- Fixes one point of a trolley's tray over a docking station, so that a robot finds its parts again.
- Datum: the tray's underside. The tray is 6 mm steel with a 24 mm hole for this part.
- A hardened pin, 15.96 mm across, rises from below to 15 mm above the datum. Its top 9 mm taper to 10 mm.
- The tray may arrive up to 5 mm off the pin's axis; the pin pushes up with at most 480 N.
- Play once engaged: no more than 0.2 mm.
- Room: the station's top lies 7 mm below the datum, another plate 16 mm above it.
- Several dockings a shift for years, with coolant and fine chips.
- 200 a year.

The pin strikes, slides and centres here at every docking, so the bush must be as hard as the pin and stand coolant. Stainless 420 does both: turned soft, hardened through to 52 HRC, then ground inside and out.

The bore is ground to 16.1 mm, 0.14 mm over the pin. Pressing the bush into the tray closes it by about 0.04 mm, which leaves 0.1 mm play. Below the bore a cone opens to 20.1 mm over 3 mm. With the pin's 10 mm tip it gathers (20.1 − 10) / 2 = 5 mm.

A collar 28 mm across and 3 mm thick sits under the tray. The pin's push therefore seats the bush instead of driving it out, and 4 mm remain to the station's top. The seat is 24.06 mm for a press fit in the 24 mm hole. At 10 mm long it passes through the tray and stands 4 mm above it, clear of the plate over it.

In a plain corner between seat and collar, a grinding wheel would leave a radius of a few tenths of a millimetre, which would hold the collar off the tray by about as much. The seat therefore has an undercut against the collar, 1 mm wide and 0.3 mm deep, turned before hardening; the other 5 mm of the tray's thickness still grip. Radii of 0.2 mm in the undercut make cracks in hardening less likely.

The part in OpenSCAD (millimetres):

```openscad
// Locating bush. Pressed into the tray from below; its cone gathers the lock pin

$fn = 96;

LEAD_IN = 0.5;
LOCK_PIN_D = 16;
BUSH_D = 24;
BUSH_COLLAR = 3;
BUSH_LENGTH = 10;
BUSH_SEAT = BUSH_D + 0.06;
BUSH_BORE = LOCK_PIN_D + 0.1;
// the grinding wheel runs out here, so that the collar lies flat on the tray
UNDERCUT_W = 1;
UNDERCUT_DEPTH = 0.3;
UNDERCUT_R = 0.2;

collar = BUSH_D / 2 + 2;
seat = BUSH_SEAT / 2;
bore = BUSH_BORE / 2;
undercut = seat - UNDERCUT_DEPTH;

// Points on an arc about centre c, from angle a to angle b
function arc(c, r, a, b, steps = 12) =
    [for (i = [0:steps]) let (t = a + (b - a) * i / steps) c + r * [cos(t), sin(t)]];

rotate_extrude()
    polygon(concat(
        [
            [collar - LEAD_IN, -BUSH_COLLAR],
            [collar, -BUSH_COLLAR + LEAD_IN],
            [collar, 0]
        ],
        arc([undercut + UNDERCUT_R, UNDERCUT_R], UNDERCUT_R, 270, 180),
        arc([undercut + UNDERCUT_R, UNDERCUT_W - UNDERCUT_R], UNDERCUT_R, 180, 90),
        [
            [seat, UNDERCUT_W],
            [seat, BUSH_LENGTH - LEAD_IN],
            [seat - LEAD_IN, BUSH_LENGTH],
            [bore, BUSH_LENGTH],
            [bore, 0],
            [bore + 2, -BUSH_COLLAR]
        ]
    ));
```
